- This gear passes a gear hobbing machine's hob drive to or from a splined shaft, which slides through it by up to 1,200 mm at two of its three places. 36 are needed a year.
- **Datum:** the apex, where its axis crosses the mating gear's at 90 degrees.
- **Mating gear:** straight bevel, module 8, 20 teeth, 35 mm face.
- **Shaft:** six splines 13.88 mm wide, 59.94 mm outside and 51.6 mm at the root.
- **Bearings:** two taper roller bearings of 80 mm bore, from 110 to 168 mm behind the apex. An M80 x 2 nut, 15 mm wide, sets them from behind.
- **Seal:** a lip for a 75 mm shaft, between 188 and 200 mm.
- **Room:** 88 mm radius round the teeth. A fixed ring of 113 mm bore begins at 104 mm. The heads of its four M6 screws reach forward to 98 mm, and in to 70 mm from the axis.
- **Duty:** 863 N m at about 500 rpm, also while sliding, in oil or grease.

The gear must be held by its own bearings, since the shaft slides through it. I therefore make teeth and sleeve in one piece: a 90 mm shoulder at 110 mm, an 80 mm journal for the two bearings, the M80 x 2 thread and a 75 mm land for the seal.

The splined bore runs the whole 138 mm from the nose to the sleeve's end. At a mean radius of 28 mm, 863 N m makes 30.8 kN. Over six flanks 4 mm high that is 30,800/(6 x 4 x 138) = 9 MPa, low enough to slide under torque. The grooves are 14 mm wide, so the flanks have 0.12 mm of play and centre the shaft.

The teeth carry 863/0.0676 = 12.8 kN, which calls for hard flanks on a tough core: 20MnCr5, case-hardened. The thread is left soft. It is only about 1.2 mm high, and a 1.2 mm case would make it brittle right through.

It is turned, broached and milled on five axes; the journal and the seal's land are ground after hardening, the land without feed, so that no spiral marks pump oil past the lip.

The part in build123d (millimetres):

```python
"""Sliding mitre gear."""

import functools
import math
from build123d import *

K5 = 0.015
PRESSURE_ANGLE, BACKLASH, HOB_CORNER = 20, 0.04, 0.2  # in modules: the backlash off each tooth, and the radius at the tip of the cutter
SPLINE_D = 60
SPLINE_ROOT = 52
SPLINE_W = 14
SPLINE_GAP = 0.2
MITRE_M, MITRE_Z, MITRE_FACE = 8, 20, 35
MITRE_NOSE = 62
MITRE_BACK = 100
MITRE_SEAT = 110
SLEEVE_END = 200
SLEEVE_NUT, SLEEVE_THREAD, SEAL_LAND_D = (80, 2, 105, 15), (169, 185), 75  # the nut sets a sliding mitre's taper rollers: thread, pitch, outside, width
ADD, CUT, KEEP = Mode.ADD, Mode.SUBTRACT, Mode.INTERSECT
WAYS = {"+x": (1, 0, 0), "-x": (-1, 0, 0), "+y": (0, 1, 0), "-y": (0, -1, 0), "+z": (0, 0, 1), "-z": (0, 0, -1)}
HERE = Location()


def up(z, turn=0):
    return Location((0, 0, z), (0, 0, turn))


def polar(r, degrees):
    return r * math.cos(math.radians(degrees)), r * math.sin(math.radians(degrees))


def each(value):
    return value if isinstance(value, list) else [value]


def across(axis, level):
    """The sketch plane across an axis: (y, z) across x, (x, z) across y, (x, y) across z."""
    return {"x": Plane.YZ.offset(level), "y": Plane.XZ.offset(-level), "z": Plane.XY.offset(level)}[axis]


def outline(points):
    """A sketch through corners (u, v) or (u, v, radius); a negative radius is a chamfer of that size."""
    with BuildSketch(mode=Mode.PRIVATE) as sketch:
        Polygon(*[p[:2] for p in points], align=None)
        for u, v, r in (p for p in points if len(p) == 3 and p[2]):
            (fillet if r > 0 else chamfer)(sketch.vertices().sort_by_distance((u, v, 0))[0], abs(r))
    return sketch.sketch.face()


def prism(axis, shape, span, mode=ADD, places=HERE):
    """An outline or sketch extruded along an axis."""
    face = shape if isinstance(shape, Face) else outline(shape)
    add([p * Solid.extrude(across(axis, a) * face, Vector(WAYS["+" + axis]) * (b - a)) for a, b in each(span) for p in each(places)], mode=mode)


def turned(points, mode=ADD, places=HERE):
    """A half section (r, z) revolved about each place's z."""
    solid = Solid.revolve(Plane.XZ * outline(points), 360, Axis.Z)
    add([p * solid for p in each(places)], mode=mode)


def stepped(place, start, *steps, inside=0, lead_in=1.5):
    """A shaft or sleeve along the place's z from start, in steps (diameter, up to z), chamfered at both ends."""
    points, z = [], start
    for d, end in steps:
        points, z = points + [(d / 2, z), (d / 2, end)], end
    first, last = points[0][0], points[-1][0]
    turned([(inside / 2, start), (first - lead_in, start), (first, start + lead_in), *points[1:-1], (last, z - lead_in), (last - lead_in, z), (inside / 2, z)], places=place)


@functools.cache
def spline_section():
    """The bore for six straight splines."""
    with BuildSketch(mode=Mode.PRIVATE) as section:
        with PolarLocations(0, 3, angular_range=180):
            Rectangle(2 * SPLINE_D, SPLINE_W)
        Circle(SPLINE_D / 2 + SPLINE_GAP, mode=KEEP)
        Circle(SPLINE_ROOT / 2)
    return section.sketch.face()


def splined_bore(span, place=HERE):
    prism("z", spline_section(), span, CUT, place)


def tooth_flank(m, z):
    """The curves of a flank from root to tip, as (radius, half angle in degrees): the fillet that the hob leaves, and the involute."""
    pitch, pressure = m * z / 2, math.radians(PRESSURE_ANGLE)
    base, tip = pitch * math.cos(pressure), pitch + m
    involute = lambda a: math.tan(a) - a
    half = lambda r: math.degrees((math.pi / 2 - BACKLASH) / z + involute(pressure) - involute(math.acos(base / r)))
    corner, sunk, blend = HOB_CORNER * m, (1.25 - HOB_CORNER) * m, []
    for tilt in ((math.pi / 2 - pressure) * (k / 4) ** 0.7 for k in range(5)):
        rolled = sunk * math.tan(tilt)
        u, v = rolled + corner * math.sin(tilt), pitch - sunk - corner * math.cos(tilt)
        blend.append((math.hypot(u, v), half(pitch) + math.degrees((sunk * math.tan(pressure) + corner / math.cos(pressure) + rolled) / pitch - math.atan(u / v))))
    start = blend[-1][0]
    flank = [(r, half(r)) for r in (start + (tip - start) * (k / 4) ** 1.5 for k in range(5))]
    return [blend[:-1] + flank[:1], flank]


@functools.cache
def mitre_head():
    """The toothed head of a straight mitre gear: apex at the origin, back toward +z, a tooth on +x."""
    m, z, s = MITRE_M, MITRE_Z, math.sqrt(0.5)
    cone, flank = m * z * s, tooth_flank(m, z / s)
    toe = 1 - MITRE_FACE / cone
    spot = lambda high, f=1: ((cone + high) * s * f, (cone - high) * s * f)

    def gap(f):
        point = lambda r, a: (spot(polar(r, a)[0] - cone, f)[0], polar(r, a)[1] * f, spot(polar(r, a)[0] - cone, f)[1])
        left, right = ([[point(r, side * (180 * s / z - a)) for r, a in curve] for curve in flank] for side in (-1, 1))
        over = point(cone + 2 * m, 0)
        return Wire([*map(Edge.make_spline, left + right), Edge.make_line(left[-1][-1], over), Edge.make_line(over, right[-1][-1]), Edge.make_line(left[0][0], right[0][0])])

    with BuildPart(mode=Mode.PRIVATE) as head:
        turned([(0, MITRE_NOSE), (sum(spot(0, toe)) - MITRE_NOSE, MITRE_NOSE), spot(m, toe), spot(m), spot(-2 * m), (spot(-2 * m)[0], MITRE_BACK), (0, MITRE_BACK)])
        cutter = Solid.make_loft([gap(toe - 0.05), gap(1.05)], ruled=True)
        add([up(0, 360 * (k + 0.5) / z) * cutter for k in range(z)], mode=CUT)
    return head.part


start, end = SLEEVE_THREAD
with BuildPart() as gear:
    stepped(HERE, MITRE_BACK - 2, (90, MITRE_SEAT), (80 + K5, start - 4), (SLEEVE_NUT[0] - 3, start), (SLEEVE_NUT[0], end), (SEAL_LAND_D, SLEEVE_END))
    add(mitre_head())
    splined_bore((0, SLEEVE_END))

result = gear.part
```
